Lower half of a folding quadcopter's body: it closes under the arms, guides the battery and carries the camera unit.
- Datum: centre plane x = 0, floor z = 0, nose at y = -66 mm.
- Arm roots turn on upright 3.8 mm posts at x = ±23.8, y = -30.2 and 33. The roots' undersides are at z = 37.1 and 19.3, and the posts end at 36.3 and 18.5.
- An open arm must stop 30° ahead of square in front, 30° behind it at the rear. A 5 N knock, 75 mm out, presses the root on its stop with about 50 N.
- Two arm springs sit at z = 40.4 and 22.6, with holes at x = ±11.3, y = -40.2 and 43.
- Battery: 32 mm wide, underside at z = 28.2, front end at y = -12. Its barb, 10 mm wide and 1 deep, catches at y = 52.9.
- The camera unit hangs from z = 27, held at x = ±9, y = -21. Its lead and plug pass down at x = 5.5, y = -34.6.
- The posts belong to the upper shell. Two more take screws at the nose, at x = ±8, y = -59.2, and end at z = 39.
- A folded arm has turned 116° toward the body and must stop there.
- Two 3 mm lamps stand at x = ±16.6, y = -51, z = 40.1. A grille runs round the nose, with its ends at y = -48.5. The back of the battery's connector is at y = -17.9.
- The front legs reach the floor; the tail has no other support.
- Yearly need: 200,000.

One ABS moulding can do all of this if every seat, rail and post stands along the pull. Sides are 1.15 mm thick and floors about 1 mm.

Under each arm a seat leaves the root 0.1 mm of play. A socket 0.7 mm deep in it centres the post, and a screw passes up through it. Buttresses beside the roots take the 50 N when an arm is knocked further open. They are cored, because a solid block would sink. In the rear ones a single core would leave a lump about 3.7 mm thick between itself and the belly wall, three times the wall, and that would sink all the same. So each has a second 1.8 mm core from below, at x = ±21.6, y = 45.9 and as deep as the first. That leaves about 2.2 mm, and 2.6 mm at the foot, where the buttress meets the wall under the arm's root. This is still about twice the wall, so a faint sink may show there.

The battery runs on two rails, 0.9 mm thick at x = ±7.6, and ends against ribs at y = -12.05. A sill between the rails at the tail catches the barb. The rails are cut away where the rear spring crosses them.

Two feet at x = ±13.5 run from the belly to the floor, so the craft stands level with the front legs. The heads of the nose and rear screws lie in pockets from below.

CAD program (CadQuery, mm):

```python
"""Lower shell."""

import math
import cadquery as cq


class Arm:
    def __init__(self, way, pivot_y, length, floor):
        self.way, self.pivot_y, self.length, self.floor = way, pivot_y, length, floor


WALL = 1.0
TUB_WALL = 1.15
RIB = 0.9
DRAFT, RIB_DRAFT = 1.0, 0.6
PILOT, SCREW_CLEAR, HEAD_CLEAR, BOSS_D, CUP_D = 1.4, 1.9, 3.6, 3.5, 5.5
FRONT = Arm(way=-1, pivot_y=-30.2, length=71.5, floor=34.3)
REAR = Arm(way=1, pivot_y=33, length=68, floor=16.5)
PIVOT_X, PIVOT_OFFSET, ARM_SWEEP, FOLD = 23.8, 3, 30, 116
ARM_HALF = 5.75
ROOT_FLOOR = 2.8
ROOT_TAPER = 10
BARREL_R = 5.4
POST_D = 3.8
TUBE_D = 5.8
END_PLAY = 0.1
SEAM_Z = 26.8
BROW_Z = 41.7
LAMP_AT = (16.6, -51)
LAMP_Z = 40.1
NOSE_SCREW, NOSE_SEAT_Z = (8, -59.2), 39
CHIN, CHIN_Z, LIP_Z = [(11.4, -66.2, 26), (26, -51.6, 26), (29.4, -23.5, 4)], 35.1, 37.1
JAW_Y, WAIST_Y, SKIRT_Y, WAIST_Z = (-49, -43.6), -23, -4.2, 46
CHEST, CHEST_Z = [(19.9, -39, 3), (19.9, 0, 1.2)], 27
BELLY, BELLY_Z, BELLY_CHAMFER = [(21.55, -4.6, 3), (21.55, 36, 60), (20.2, 52.4, 6), (7, 53.8, 40)], 14.5, 2.5
LUG, LUG_Z, FOLD_STOP_Y = [(14, 23.6), (29.2, 28.6, 3), (29.2, 37, 3), (14, 47)], 15.6, -12
LUG_GAP = [(14, 25.7), (34, 25.7), (34, 34.1), (14, 47.3)]
STOP_SPAN = (0.38, 0.8)
STOP_CORE = 1.8
REAR_CORE = (0.65, 5.1)  # a rear buttress's second core: part of the way along the root's face, and so far off it
STOP_PLAY = 0.12
STOP_DEPTH = {FRONT: (4.5, 4.5), REAR: (3.9, 8.6)}
STOP_Z = BROW_Z - 1
FOOT_X, FOOT_Y, RAIL_X = 13.5, (30, 42), 7.6
GRILLE_END_Y, GRILLE_PLAY, GRILLE_STOP_X, GRILLE_STOP_Z = JAW_Y[0] + 0.5, 0.2, 22.8, 39  # a rib behind each end keeps the grille from sliding round the nose
SPRING_SCREW = (11.3, 10)
SPRING_Z = 6.1
FINGER_T = 1.6
PACK_HALF = 16
PACK_Y = (-12, 60)
PACK_Z = (28.2, 42.2)
PACK_PLAY = 0.2
CONTACT_Z = 35.7
FLIGHT_AT = (0, -9, 44)
CONNECTOR_Y = -6.5
CONNECTOR_BACK = 2.4
MOUNT_SCREW = (9, -21)
LINK_HOLE = (5.5, -34.6)


def tan(degrees):
    return math.tan(math.radians(degrees))


def outline(corners, inset=0.0, z=0.0):
    """A closed outline through corners (x, y) or (x, y, radius), set in by inset."""
    if sum(a[0] * b[1] - a[1] * b[0] for a, b in zip(corners, corners[1:] + corners[:1])) < 0:
        corners = corners[::-1]
    points, bends = [cq.Vector(c[0], c[1], z) for c in corners], []
    for k, corner in enumerate(corners):
        a, b = (points[k] - points[k - 1]).normalized(), (points[(k + 1) % len(points)] - points[k]).normalized()
        turn = math.atan2(a.cross(b).z, a.dot(b))
        tip = points[k] + cq.Vector(-a.y - b.y, a.x + b.x, 0) * (inset / (1 + a.dot(b)))
        reach = max(corner[2] - inset * math.copysign(1, turn), 0.15) * math.tan(abs(turn) / 2) if len(corner) > 2 else 0
        bends.append((tip - a * reach, a, tip + b * reach, reach))
    edges = []
    for (start, way, end, reach), following in zip(bends, bends[1:] + bends[:1]):
        if reach:
            edges.append(cq.Edge.makeTangentArc(start, way, end))
        edges.append(cq.Edge.makeLine(end, following[0]))
    return cq.Wire.assembleEdges(edges)


def tiers(corners, levels):
    """A solid ruled through one outline at several (z, inset)."""
    return cq.Workplane(obj=cq.Solid.makeLoft([outline(corners, inset, z) for z, inset in levels], True))


def prism(corners, z0, z1, draft=0.0, inset=0.0):
    """An outline from z0 to z1; with draft it narrows toward z1."""
    if not draft:
        return cq.Workplane(obj=cq.Solid.extrudeLinear(outline(corners, inset, z0), [], cq.Vector(0, 0, z1 - z0)))
    return tiers(corners, [(z0, inset), (z1, inset + abs(z1 - z0) * tan(draft))])


def along_x(corners):
    """A (y, z) outline drawn along X."""
    return cq.Workplane("YZ").polyline(corners).close().extrude(200, both=True)


def rect(x0, x1, y0, y1, r=0.0):
    return [(x, y, r) if r else (x, y) for x, y in ((x0, y0), (x1, y0), (x1, y1), (x0, y1))]


def whole(half):
    """An outline that is symmetric in X, from its half."""
    return half + [(-c[0], *c[1:]) for c in half[::-1] if c[0]]


def peg(at, d, z0, z1, draft=0.0):
    """A round post, d across at z0; with draft it narrows toward z1."""
    base, way, high = cq.Vector(at[0], at[1], z0), cq.Vector(0, 0, z1 - z0), abs(z1 - z0)
    if draft:
        return cq.Workplane(obj=cq.Solid.makeCone(d / 2, d / 2 - high * tan(draft), high, base, way))
    return cq.Workplane(obj=cq.Solid.makeCylinder(d / 2, high, base, way))


def bore(at, d, mouth, floor, lead=0.25, draft=0.0):
    """A hole from mouth to floor, with a lead-in."""
    way = math.copysign(1, floor - mouth)
    profile = [(0, mouth - way * 0.05), (d / 2 + lead + 0.05, mouth - way * 0.05), (d / 2, mouth + way * lead), (d / 2 - abs(floor - mouth) * tan(draft), floor), (0, floor)]
    return cq.Workplane("XZ", origin=(at[0], at[1], 0)).polyline(profile).close().revolve(360, (0, 0, 0), (0, 1, 0))


def pilot(at, mouth, floor):
    """The cored hole that a screw forms its thread in."""
    return bore(at, PILOT, mouth, floor, draft=RIB_DRAFT)


def both(*features):
    """Features of the left side, and their mirror images."""
    solids = [solid for feature in features for solid in feature.solids().vals()]
    return cq.Workplane().newObject(solids + [solid.mirror("YZ") for solid in solids])


def on_arm(arm, u, v):
    """A point (x, y) of the open left arm; v counts toward the side that folds against the body."""
    place = cq.Location((PIVOT_X, arm.pivot_y, 0)) * cq.Location((0, 0, 0), (0, 0, 1), arm.way * ARM_SWEEP)
    return (place * cq.Location((arm.length + u, arm.way * (PIVOT_OFFSET - v), 0))).toTuple()[0][:2]


def pivot(arm):
    return PIVOT_X, arm.pivot_y


def seat_z(arm):
    """The lower shell's face that an arm's root turns on."""
    return arm.floor + ROOT_FLOOR - END_PLAY


POST_SOCKET = 0.7


def tub(inset):
    """The lower shell's outside before its rim is trimmed, or a surface inset inside it."""
    lean, side = tan(DRAFT), inset * TUB_WALL / WALL
    chin = tiers(whole(CHIN), [(CHIN_Z + inset, 0.5 + side * 0.7), (CHIN_Z + 0.7 + inset * 0.6, side), (50, side - 13 * lean)])
    chest = prism(whole(CHEST), CHEST_Z + inset, 52, -DRAFT, side)
    belly = tiers(whole(BELLY), [(BELLY_Z + inset, BELLY_CHAMFER + side * 0.5), (BELLY_Z + BELLY_CHAMFER + inset * 0.4, side), (51, side - 34 * lean)])
    lugs = both(tiers(LUG, [(LUG_Z + inset, 0.8 + side * 0.7), (LUG_Z + 0.8 + inset * 0.6, side), (24, side - 7 * lean)]))
    return chest.union(chin.add(belly).add(lugs))


def lug_gaps():
    """The openings that the rear arms' roots turn in."""
    return both(prism(LUG_GAP, seat_z(REAR) - 0.1, 40, -DRAFT))


def lower_trim():
    """All that lies over the lower shell's rim."""
    shelf = CHIN_Z + WALL + 0.2
    side = [(-90, 70), (-90, LIP_Z), (JAW_Y[0] - 1.5, LIP_Z), (JAW_Y[0], BROW_Z), (JAW_Y[1] - 0.4, BROW_Z), (JAW_Y[1], shelf), (WAIST_Y, shelf), (WAIST_Y + 0.5, WAIST_Z),
            (SKIRT_Y - 1.5, WAIST_Z), (SKIRT_Y - 0.8, CHEST_Z + WALL), (SKIRT_Y + 0.7, CHEST_Z + WALL), (SKIRT_Y + 0.8, SEAM_Z), (90, SEAM_Z), (90, 70)]
    return along_x(side).union(lug_gaps())


def root_face(arm, part, off=0.0):
    """A point that part of the way along the slanted face of an arm's root, and so far off it."""
    a, b = cq.Vector(-arm.length + ROOT_TAPER, -ARM_HALF, 0), cq.Vector(-arm.length - 1, PIVOT_OFFSET - BARREL_R + 0.35, 0)
    face = a - b
    point = b + face * part + cq.Vector(face.y, -face.x, 0).normalized() * off
    return point.x, point.y


def open_stop(arm):
    """The outline of the buttress that an open left arm's root lies against"""
    return [on_arm(arm, *root_face(arm, STOP_SPAN[end], deep * STOP_DEPTH[arm][end] + STOP_PLAY * (arm is REAR))) for end, deep in ((0, 0), (1, 0), (1, 1), (0, 1))]


def stop_core(arm, part=sum(STOP_SPAN) / 2, off=STOP_DEPTH[FRONT][0] / 2 + 0.1):
    return on_arm(arm, *root_face(arm, part, off))


def spring_screw(arm):
    return SPRING_SCREW[0], arm.pivot_y + arm.way * SPRING_SCREW[1]


def lower_pockets():
    """The pockets that screw heads lie in, from below: place, floor."""
    return [(NOSE_SCREW, NOSE_SEAT_Z - WALL), (pivot(REAR), seat_z(REAR) - POST_SOCKET - WALL)]


def link_hole():
    """The way of the video lead and its plug through the chest."""
    return rect(LINK_HOLE[0] - 3.8, LINK_HOLE[0] + 3.8, LINK_HOLE[1] - 2.2, LINK_HOLE[1] + 2.2, 1)


SILL_Z = PACK_Z[0]
TAIL_Y = BELLY[3][1] + (SEAM_Z - BELLY_Z - BELLY_CHAMFER) * tan(DRAFT)
MOUNT_BOSS_Z = CHEST_Z + 5.6

chin_floor, belly_floor, chest_floor = CHIN_Z + 0.5, BELLY_Z + 0.5, CHEST_Z + 0.5
inside, mid_wall = tub(WALL), tub(WALL / 2)
shell = tub(0).cut(inside).cut(lower_trim())

# feet, battery rails, guides, end stop and sill
foot = cq.Solid.makeLoft(
    [
        outline(rect(FOOT_X - 1.1, FOOT_X + 1.1, FOOT_Y[0], FOOT_Y[1], 1), 0, belly_floor),
        outline(rect(FOOT_X - 0.8, FOOT_X + 0.8, FOOT_Y[0] + 5, FOOT_Y[1] - 1, 0.7), 0, 0),
    ],
    True,
)
shell = shell.union(both(cq.Workplane(obj=foot)))
y, half, z = REAR.pivot_y + SPRING_SCREW[1], FINGER_T / 2 + 0.3, REAR.floor + SPRING_Z - 0.3  # the detent spring's bridge crosses the rails
bridge = along_x([(y - half, z), (y + half, z), (y + half + 0.1, SILL_Z + 1), (y - half - 3, SILL_Z + 1), (y - half - 3, SILL_Z), (y - half - 0.1, SILL_Z - 1)])
rail = prism(rect(RAIL_X - RIB / 2, RAIL_X + RIB / 2, BELLY[0][1] + 0.4, TAIL_Y), SILL_Z, belly_floor + 0.3, -RIB_DRAFT)
shell = shell.union(both(rail.intersect(mid_wall).cut(bridge)))
guides = [prism(rect(x, CHEST[1][0] - 0.5, y - 1.3, y), chest_floor, CHEST_Z + 3.8) for x, y in ((PACK_HALF + PACK_PLAY, PACK_Y[0] + 4.5), (8, PACK_Y[0] - 0.05))]
shell = shell.union(both(*guides))
behind = FLIGHT_AT[1] + CONNECTOR_Y - CONNECTOR_BACK - 0.2  # a rib takes the battery's push off the connector's pins
shell = shell.union(prism(rect(-TUB_WALL / 2, TUB_WALL / 2, behind - 4, behind), CONTACT_Z + 1, chest_floor, -RIB_DRAFT))
shell = shell.union(prism(rect(-RAIL_X, RAIL_X, TAIL_Y - WALL + 0.02, TAIL_Y - 0.2), SEAM_Z - 0.3, SILL_Z))

# seats and stops of the arms, and posts for the detent springs
shell = shell.union(both(peg(pivot(FRONT), TUBE_D, seat_z(FRONT), chin_floor)))
shell = shell.union(both(peg(pivot(REAR), TUBE_D, seat_z(REAR), LUG_Z + 0.5, -DRAFT)))
front_stop = prism(open_stop(FRONT), STOP_Z, chin_floor, -RIB_DRAFT).intersect(mid_wall)
rear_stop = prism(open_stop(REAR), REAR.floor, SEAM_Z, -DRAFT).cut(inside).cut(lug_gaps())
shell = shell.union(both(front_stop, rear_stop))
rear_cores = [peg(at, STOP_CORE, SEAM_Z - 1.2, REAR.floor - 0.1, -RIB_DRAFT) for at in (stop_core(REAR), stop_core(REAR, *REAR_CORE))]
shell = shell.cut(both(peg(stop_core(FRONT), STOP_CORE, CHIN_Z + WALL, STOP_Z + 1, -DRAFT), *rear_cores))
folded = PIVOT_X + PIVOT_OFFSET - ARM_HALF + (FOLD_STOP_Y - 0.6 - FRONT.pivot_y) * tan(90 + ARM_SWEEP - FOLD)
shell = shell.union(both(prism(rect(CHEST[1][0] - 0.3, folded - 0.15, FOLD_STOP_Y - 0.6, FOLD_STOP_Y + 0.6), CHEST_Z, WAIST_Z, -DRAFT)))
for arm, floor in ((FRONT, chin_floor), (REAR, belly_floor)):
    top = arm.floor + SPRING_Z
    shell = shell.union(both(peg(spring_screw(arm), BOSS_D, top, floor, -RIB_DRAFT)))
    shell = shell.cut(both(pilot(spring_screw(arm), top, top - 4.3)))

# the grille's end stops, lamp sockets and screw bosses
y = GRILLE_END_Y + GRILLE_PLAY
shell = shell.union(both(prism(rect(GRILLE_STOP_X, CHIN[2][0], y, y + RIB), GRILLE_STOP_Z, chin_floor, -RIB_DRAFT).intersect(mid_wall)))
socket = (
    peg(LAMP_AT, 6.2, LAMP_Z + 1, chin_floor, -DRAFT)
    .cut(peg(LAMP_AT, 3.9, LAMP_Z, 50))
    .cut(prism(rect(LAMP_AT[0] - 4, LAMP_AT[0] + 4, LAMP_AT[1] - 0.6, LAMP_AT[1] + 0.6), CHIN_Z + WALL - 0.1, 50, -DRAFT))
)
shell = shell.union(both(socket))
shell = shell.union(both(peg(NOSE_SCREW, CUP_D, NOSE_SEAT_Z, chin_floor, -DRAFT)))
shell = shell.union(both(peg(MOUNT_SCREW, BOSS_D, MOUNT_BOSS_Z, chest_floor, -DRAFT)))
shell = shell.cut(both(*(peg(at, HEAD_CLEAR, floor, floor - 4, -DRAFT) for at, floor in lower_pockets())))
shell = shell.cut(both(*(bore(pivot(arm), POST_D + 0.1, seat_z(arm), seat_z(arm) - POST_SOCKET, 0.15) for arm in (FRONT, REAR))))
shell = shell.cut(both(*(peg(at, SCREW_CLEAR, 10, 45) for at in (NOSE_SCREW, pivot(FRONT), pivot(REAR)))))
shell = shell.cut(both(pilot(MOUNT_SCREW, CHEST_Z, MOUNT_BOSS_Z + 1)))
shell = shell.cut(prism(link_hole(), CHEST_Z - 1, CHEST_Z + 2))

result = shell
```
